An idler sprocket takes up the slack of a header's drive chain, and this upright part carries it on a 12 mm thick swinging arm with a 12.5 mm hole. The sprocket runs on a 6203 bearing (17 x 40 x 12 mm) whose lower face is 25 mm above the arm's upper face; the sprocket's underside has a 34 mm bore, 3 mm deep below the bearing. A tension spring of 2.5 mm wire hooks on to the same part 40 mm below the arm's upper face and pulls sideways with 60 N. The part is fastened with an M12 lock nut, 14.4 mm high, from below. It runs under a hood, in dust. Quantity: 150 a year.

With only 60 N on it, fits and access set the sizes, not strength. The stud is turned from C45 bar and blackened.

A 24 mm collar, 25 mm long, stands on the arm and lifts the bearing to the chain's level. It supports the inner ring and clears the sprocket's 34 mm bore. Above it a 17 mm journal takes the bearing, held by a circlip with a few millimetres of stud beyond the groove.

Below the collar, 30 mm of M12 passes through the arm and leaves 18 mm for the 14.4 mm nut. The tail below is 9.5 mm, less than the thread's core, so the nut slides over it. A neck 6 mm in diameter and 4 mm wide holds the spring's hook in place.

The collar is round and gives a spanner no hold. The top therefore has an 8 mm hexagon socket, by which a key keeps the stud still while the lock nut is tightened.

The part in CadQuery (millimetres):

```python
"""Tensioner stud. It stands upright with its lower end at z = 0, 46 mm below the arm's upper face.
The constants that begin with Z_ are heights above the floor on which the header stands."""

import math

import cadquery as cq

Z_CHAIN = 640
BEARING = {6007: (35, 62, 14), 6203: (17, 40, 12), 6207: (35, 72, 17), 6209: (45, 85, 19), 6210: (50, 90, 20)}
CIRCLIP = {17: (16.2, 1, 1.1, 2.3), 35: (33, 1.5, 1.6, 3.9),  # DIN 471: groove diameter, thickness, groove width, ring width
           40: (42.5, 1.75, 1.85, 3.9), 62: (65, 2, 2.15, 5.5), 72: (75, 2.5, 2.65, 6.4)}  # DIN 472
STUD_SOCKET = 8
SOCKET_DEPTH = 10
PILOT = 0.2
Z_JOCKEY_ARM = 597
JOCKEY_T = 12
Z_HOOK = 569
NECK_D = 6
LIP_D = 9.5


def socket(flats, z):
    """A hexagon socket, by which a key holds the piece while its lock nut is run down."""
    pilot = cq.Workplane("XY", origin=(0, 0, z)).circle((flats + PILOT) / 2).extrude(-SOCKET_DEPTH - 4)
    hexagon = cq.Workplane("XY", origin=(0, 0, z)).polygon(6, flats / math.cos(math.pi / 6)).extrude(-SOCKET_DEPTH)
    return pilot.union(hexagon)


def cylinder(d, z1, z2):
    return cq.Workplane("XY", origin=(0, 0, z1)).circle(d / 2).extrude(z2 - z1)


def ring(r1, r2, z1, z2):
    return cq.Workplane("XY", origin=(0, 0, z1)).circle(r2).circle(r1).extrude(z2 - z1)


def groove(size, z):
    """The groove of a circlip that bears on a face at z and lies above it."""
    floor, _, width, _ = CIRCLIP[size]
    return ring(floor / 2, size - floor / 2, z, z + width)


Z_JOCKEY_STUD, Z_JOCKEY_BEARING = Z_HOOK - 6, Z_CHAIN - BEARING[6203][2] / 2

shoulder = Z_JOCKEY_ARM + JOCKEY_T - Z_JOCKEY_STUD
seat = Z_JOCKEY_BEARING - Z_JOCKEY_STUD
clip = seat + BEARING[6203][2]
top = clip + 4

stud = (
    cylinder(LIP_D, 0, 16).faces("<Z").edges().chamfer(0.5)
    .union(cylinder(12, 16, shoulder).faces("<Z").edges().chamfer(0.5))
    .union(cylinder(24, shoulder, seat).faces("<Z or >Z").edges().chamfer(0.5))
    .union(cylinder(17, seat, top).faces(">Z").edges().chamfer(0.5))
    .cut(ring(NECK_D / 2, LIP_D, 4, 8))  # neck for the spring's hook
    .cut(groove(17, clip))
    .cut(socket(STUD_SOCKET, top))
)

result = stud
```
